- Closes the stop chamber of a pipette from below, carries the blow-out spring and ends the plunger's travel. Heights in mm from this part's underside.
- Frame: M14 × 1 inside thread.
- Above, from 3.5 up: a calibration screw in the same thread, with a hexagonal opening 9.2 across flats. This part must lock it.
- Spring: 8.8 outside, 7 inside, to be 8.6 long at rest under a flange at 10.3.
- Sliding sleeve inside the spring: end face 6.5 across at 7.3, to be stopped after 2.5 of travel.
- A 3 mm rod runs through the middle, and a 3 mm hexagon key must pass when the rod is out.
- Fitted and slackened from below, where a stud ends 0.7 short of it.
- Thumb load 40 N; 121 °C steam.
- 20,000 a year.

Three heights follow from the neighbours. The rim is 3.5 mm high and jams against the calibration screw, like a lock nut. The spring's floor lies at 10.3 − 8.6 = 1.7 mm. A central post ends at 7.3 − 2.5 = 4.8 mm and is the final stop.

The post is 6.5 mm across at its top, inside the 7 mm spring, with a 3.7 to 3.8 mm hole. That hole passes the rod and the key's 3.5 mm corners. The top face has 22 mm², so 40 N presses it with under 2 MPa.

I mould it in PPS-GF40, which keeps thread and stop height through steam. The tool parts at the rim and forms the thread.

Nothing may stand out below, so two 1.5 mm holes, 9.2 mm apart, take a pin spanner.

The part in FreeCAD (millimetres):

```python
"""Spring seat. Screws into the frame under the blow-out spring, and locks the calibration screw; its post is the second stop."""

import FreeCAD as App
import Part
from FreeCAD import Vector

BLOW_OUT = 2.5
BASE_THREAD = 14
SEAT_H = 2.7
SEAT_L = 3.5
SEAT_FLOOR = 1.7
LEDGE_H = 14.2
SLEEVE_GUIDE = 4.2


def profile(*points):
    """The half section (r, z) of a round piece."""
    corners = [Vector(u, 0, v) for u, v in points]
    return Part.Face(Part.makePolygon(corners + corners[:1]))


r, post = BASE_THREAD / 2, LEDGE_H - SLEEVE_GUIDE - BLOW_OUT - SEAT_H
seat = profile((1.85, 0), (r, 0), (r, SEAT_L), (4.7, SEAT_L), (4.65, SEAT_FLOOR), (3.3, SEAT_FLOOR), (3.25, post),
               (1.9, post)).revolve(Vector(0, 0, 0), Vector(0, 0, 1), 360)
for x in (-9.2 / 2, 9.2 / 2):  # for a pin spanner
    seat = seat.cut(Part.makeCylinder(0.75, SEAT_L + 2, Vector(x, 0, -1)))

result = seat
Part.show(result)
```
